This plug connects a dispenser's removable spout to its outlet valve, and opens a safety ball when it is home. Distances run from the valve's end face. Inward, the valve has a smooth Ø7 bore from 1.5 to 9.5 mm, a floor at 10 mm, then a Ø3.2 throat; the 5 mm ball's centre must be held 17.5 mm deep while liquid flows past it. Outward, a 3.6 mm thick carrier wall with a slit, springy Ø7 eye stands 3 mm off and must stay on the plug. A discharge tube, Ø3 with a Ø1.2 bore, leaves along the axis. At 19 bar the plug is pushed out with 73 N, which the carrier takes. It meets strong acids and solvents and is autoclaved at 121 °C. Make 20,000 a year.

The seal has to slide in by hand yet hold 19 bar, so pressure does part of the work. The plug ends in a thin lip with a groove 2.5 mm deep behind it. A bead on the lip is Ø7.15 in the Ø7 bore, and pressure in the groove presses it harder outward. The body behind is Ø6.9 and runs free.

A Ø2.8 probe reaches 15 mm in through the throat and holds the ball off its seat. A cross slot 1 mm wide in its tip lets liquid into the Ø1.2 bore, which the ball would otherwise close.

A Ø10 flange, 3 mm thick, stops on the valve's end and passes the 73 N to the carrier. Beyond it, a Ø7 spigot carries a 0.3 mm barb that the slit eye springs over.

ETFE suits the reagents and keeps the lip springy. It is moulded onto the tube over 18 mm, and the slide covers the bead, so no parting line crosses the seal.

The part in FreeCAD (millimetres):

```python
"""Coupling. Moulded onto the discharge tube. Pressure in the groove behind its lip presses the bead harder into the valve's bore."""

import FreeCAD as App
import Part
from FreeCAD import Vector
from math import sqrt

BALL_D = 5
SEAT_H = 3.5
SEAT_MOUTH = 5
BALL_RISE = BALL_D / sqrt(2) - SEAT_MOUTH / 2  # centre above the seat's face
SPRING_D = 3.6
SPRING_WIRE = 0.3
SPRING_L = 7
SPRING_NEST = sqrt(BALL_D**2 - (SPRING_D - 2 * SPRING_WIRE) ** 2) / 2
CHECK_AT = SEAT_H + BALL_RISE
SAFETY_AT = CHECK_AT + 2 * SPRING_NEST + SPRING_L
VALVE_L, PLUG_D, PLUG_L, PROBE_D, PROBE_BORE = 33, 7, 9, 2.8, 1.2
LIP_L = 2.5
LIP_BORE = 5.8
LIP_D = 7.15
PROBE_L = VALVE_L - SAFETY_AT - sqrt(BALL_D**2 - PROBE_BORE**2) / 2
GUIDE_T = 3.6
COUPLING_FLANGE = 3
SPIGOT_D = 7
SPIGOT_L = 10
SPIGOT_BARB = 0.3
TUBE_D = 3
TUBE_IN_PLUG = 5


def turned(*corners):
    """A solid round z from (radius, z) corners."""
    points = [Vector(r, 0, z) for r, z in corners]
    outline = Part.Face(Part.makePolygon(points + points[:1]))
    return Part.makeSolid(outline.revolve(Vector(0, 0, 0), Vector(0, 0, 1), 360))


bore, tube, probe, plug, bead, spigot = PROBE_BORE / 2, TUBE_D / 2, PROBE_D / 2, PLUG_D / 2 - 0.05, LIP_D / 2, SPIGOT_D / 2
root, collar, end = LIP_L - PLUG_L, COUPLING_FLANGE + GUIDE_T + 0.1, COUPLING_FLANGE + SPIGOT_L
coupling = turned((bore, -PROBE_L), (probe, -PROBE_L), (probe + 0.1, root), (LIP_BORE / 2 - 0.1, root), (LIP_BORE / 2, -PLUG_L),
                  (plug - 0.1, -PLUG_L), (bead, 0.6 - PLUG_L), (bead, 1 - PLUG_L), (plug - 0.05, 1.3 - PLUG_L), (plug, 0), (5, 0),
                  (5, COUPLING_FLANGE), (spigot, COUPLING_FLANGE), (spigot, collar), (spigot + SPIGOT_BARB, collar), (spigot + SPIGOT_BARB, collar + 1),
                  (tube + 1, end), (tube, end), (tube, -TUBE_IN_PLUG), (bore, -TUBE_IN_PLUG))
coupling = coupling.cut(Part.makeBox(4, 1, 1.6, Vector(-2, -0.5, -PROBE_L)))  # liquid passes the safety ball here

result = coupling
Part.show(result)
```
